A furnace door of about 180 N turns through 120 degrees on two upright pins, and this is the lower one. It stands in a 12 mm hole through a 6 mm steel hinge plate that lies flat on the deck; above the plate come a 2.5 mm thrust washer with a 13 mm bore, which takes the door's weight, and a bronze bush with a 12 mm bore, 15.5 mm long. The door is let down over the pin. Its open stop lies only 25 mm from the axis, beside this pin, so a push of 185 N at the free edge, 609 mm out, loads the pin sideways with 185 x 609 / 25 = 4.5 kN. One is needed per furnace, 60 a year.

The sideways push at the open stop governs this pin. It acts at the middle of the bush, about 10 mm above the plate, so the root bends with 4,500 x 10 = 45,000 N mm. At 11.88 mm diameter the section modulus is 165 mm³ and the stress 273 MPa. S235 would yield there; S355 holds.

The pin keeps that diameter through the plate, with no shoulder or groove at the root, where it bends most. It also gives 0.12 mm of play in the bush. The whole pin is turned in one chucking.

A weld above the plate would lift the thrust washer, so the pin is welded from below. A 3 mm bevel at its lower end takes the weld inside the plate's thickness, and the plate can still lie flat on the deck. Above the plate the pin stands 18 mm, the washer and the full bush. A 1 mm chamfer on top leads the door on. The journal stays free of paint.

The model, in CadQuery:

```python
"""Lower pivot pin. It and the stop pin take 4.5 kN when a hand pushes the open door against its stop."""

import cadquery as cq

EDGE = 0.5  # chamfer of turned pieces
PIN_D = 12
PIN_L = 18
PLAY = 0.12
WELD_BEVEL = 3
HINGE_T = 6

d = PIN_D - PLAY
length = PIN_L
bevel = WELD_BEVEL

pin = (
    cq.Workplane("XY", origin=(0, 0, -HINGE_T))
    .circle(d / 2)
    .extrude(HINGE_T + length)
    .faces(">Z")
    .edges()
    .chamfer(2 * EDGE)
    .faces("<Z")
    .edges()
    .chamfer(bevel)
)

result = pin
```
